- The hand's frame: it hangs on the wrist's pitch servo and carries a geared two-finger gripper.
- Datum: midway between the gear centres, x forward, z = 0 at the gears' top.
- Pitch horn: axis along y at x = −44, z = −12. Two-arm, 19 x 7, 2 thick, between y = 10.5 and 12.5, with an M2.5 centre screw driven from +y and a screw hole at 7.
- Wrist: round nose of radius 16 about the pitch axis, below y = 5. Its back wall, 22 or more behind that axis, reaches y = 11.5.
- Gripper servo: shaft up at (0, −13.5), flange top at z = −16.3, case 23 x 12, centred 5.5 from the shaft, holes 28 apart, any direction.
- M4 pivots along z, turning freely: (0, 13.5) and (28.5, ±5.5).
- Gears: tip radius 15, at (0, ±13.5), underside at z = −6. Guide links with 9 mm eyes pass above z = −4 and below z = −16.5.
- Gripper servo's horn: screwed to its gear from above, 7 mm from the shaft. The screw turns with the gear and reaches z = −8.
- Fingers: between z = −6.3 and −16.3. Their heels, of radius 5.5, swing 35 mm from the gear centres, from straight out sideways to 5 degrees off straight ahead.
- Load: 0.3 N m about the pitch axis. 300 a year, to 35 °C.

The gripper needs a plate in the xy plane and the wrist a face at right angles to it, so this is a plate with a side ear, in one PLA print.

- The plate is 10 mm thick, between z = −6.3 and −16.3. That leaves at least 0.3 mm under the gears and puts the servo's flange on the underside.
- The servo is turned 45 degrees. Straight ahead, its window would break through the side of the tapered nose.
- The ear is 9.5 mm thick. A step behind the gears, 1.5 mm clear of their tips, and a sloping root tie it to the plate.
- The pitch horn sits in a rim 2 mm deep, so its arms carry the torque.
- The plate's back edge is 20 mm from the pitch axis, 4 mm clear of the wrist.
- It prints on the ear's outer face, so the load bends it along the layers. The pivot holes then print lying, and are drilled and reamed to 4.03.

The part in CadQuery (millimetres):

```python
"""Gripper base."""

import cadquery as cq

FIT = 0.25
PLAY = 0.3
SMALL_HOLE = 2.5
SMALL_PILOT = 1.7
PIVOT_BORE = 4.03  # reamed: a running fit on an M4 6g thread, which is 3.98 at most


class MICRO:  # micro servo: holes 28 apart, M2.5 centre screw
    length, width, mid = 23, 12, 5.5
    holes, pilot, bite = 28, SMALL_PILOT, 6.5
    over = -12.5
    screw, hub, horn = 2.5, 7, 2


HORN_INNER = 7
ARM_HORN_L = 19
HORN_KEY, KEY_WALL = (ARM_HORN_L + 0.4, MICRO.hub + 0.4), 2  # pocket that takes a micro horn's torque
PITCH_Z = 12.5
GRIP_AHEAD, GRIP_ABOVE = 44, 12
EAR_T, EAR_H, EAR_UP, EAR_R, EAR_BACK, EAR_SINK = 9.5, 35, 15, 15, 16, 3
PLATE_BACK, PLATE_FAR, PLATE_T, STEP_X, TAPER_FROM, TAPER_TO = -24, -27, 10, -16.5, 9.5, 23
MODULE = 1.5
TEETH = 18
GRIP_SLANT, SWEEP_DEPTH = 45, 2.3  # gripper servo and the room for its horn's screw
LINK_T = 4
EYE_D = 9
GUIDE_X, GUIDE_Y = 28.5, 5.5
THIN_NUT_H = 2
GEAR_R = MODULE * TEETH / 2
PLATE_TOP = -LINK_T - THIN_NUT_H - PLAY
PLATE_UNDER = PLATE_TOP - PLATE_T
GRIP_HORN_Z = PLATE_UNDER - MICRO.over
PLATE_PIVOTS = [(0, GEAR_R), (GUIDE_X, GUIDE_Y), (GUIDE_X, -GUIDE_Y)]

near = PITCH_Z + EAR_T
tongue, nose = GUIDE_Y + EYE_D / 2, GUIDE_X + EYE_D / 2
plate = (
    cq.Workplane("XY", origin=(0, 0, PLATE_UNDER))
    .polyline([(PLATE_BACK, near), (PLATE_BACK, -tongue), (-GEAR_R, PLATE_FAR), (TAPER_FROM, PLATE_FAR), (TAPER_TO, -tongue),
               (nose, -tongue), (nose, tongue), (TAPER_TO, tongue), (TAPER_FROM, near)])
    .close()
    .extrude(PLATE_T)
    .edges("|Z and (not >Y)")
    .fillet(3.5)
)

# Ear, and the step that ties it to the plate behind the gears
back, top = -GRIP_AHEAD - EAR_BACK, EAR_UP - GRIP_ABOVE
ear = (
    cq.Workplane("XZ", origin=(0, near, 0))
    .polyline([(back, top), (back, top - EAR_H), (PLATE_BACK + 2, top - EAR_H), (-GEAR_R / 2, PLATE_UNDER), (-GEAR_R / 2, PLATE_TOP),
               (STEP_X, PLATE_TOP), (STEP_X, 1), (-GRIP_AHEAD + 2, top)])
    .close()
    .extrude(EAR_T)
    .edges("|Y and <X")
    .fillet(EAR_R)
)
step = (
    cq.Workplane("XY", origin=(PLATE_BACK, 0, PLATE_TOP))
    .rect(STEP_X - PLATE_BACK, near, centered=False)
    .extrude(-PLATE_TOP)
    .edges("|Z and <Y")
    .fillet(3)
)
plate = plate.union(ear).union(step).faces(">Y").edges().chamfer(0.8)

ear_face = cq.Workplane(cq.Plane(origin=(-GRIP_AHEAD, near, -GRIP_ABOVE), xDir=(1, 0, 0), normal=(0, 1, 0)))
plate = (
    plate.copyWorkplane(ear_face)
    .pushPoints([(0, 0)])
    .cboreHole(MICRO.screw + 0.4, 6, EAR_SINK, EAR_T)
    .pushPoints([(HORN_INNER, 0)])
    .hole(SMALL_HOLE, EAR_T)
)

# the pitch horn is keyed in this rim
rim = (
    cq.Workplane("XZ", origin=(0, PITCH_Z, 0))
    .moveTo(-GRIP_AHEAD, -GRIP_ABOVE)
    .slot2D(*[size + 2 * KEY_WALL for size in HORN_KEY])
    .moveTo(-GRIP_AHEAD, -GRIP_ABOVE)
    .slot2D(*HORN_KEY)
    .extrude(MICRO.horn)
)
plate = plate.union(rim)

# Gripper servo from below, room for the horn's screw, and three pivots
grip_seat = (
    cq.Workplane("XY", origin=(0, -GEAR_R, GRIP_HORN_Z + MICRO.over))
    .transformed(rotate=(0, 0, GRIP_SLANT))
)
servo = (
    grip_seat.moveTo(MICRO.mid, 0)
    .rect(MICRO.length + 2 * FIT, MICRO.width + 2 * FIT)
    .extrude(PLATE_T)
)
pilots = (
    grip_seat.pushPoints([(MICRO.mid - MICRO.holes / 2, 0), (MICRO.mid + MICRO.holes / 2, 0)])
    .circle(MICRO.pilot / 2)
    .extrude(MICRO.bite)
)
plate = (
    plate.cut(servo)
    .cut(pilots)
    .copyWorkplane(cq.Workplane("XY", origin=(0, 0, PLATE_TOP)))
    .pushPoints([(0, -GEAR_R)])
    .hole(2 * (HORN_INNER + 2), SWEEP_DEPTH)
    .pushPoints(PLATE_PIVOTS)
    .hole(PIVOT_BORE)
)

result = plate
```
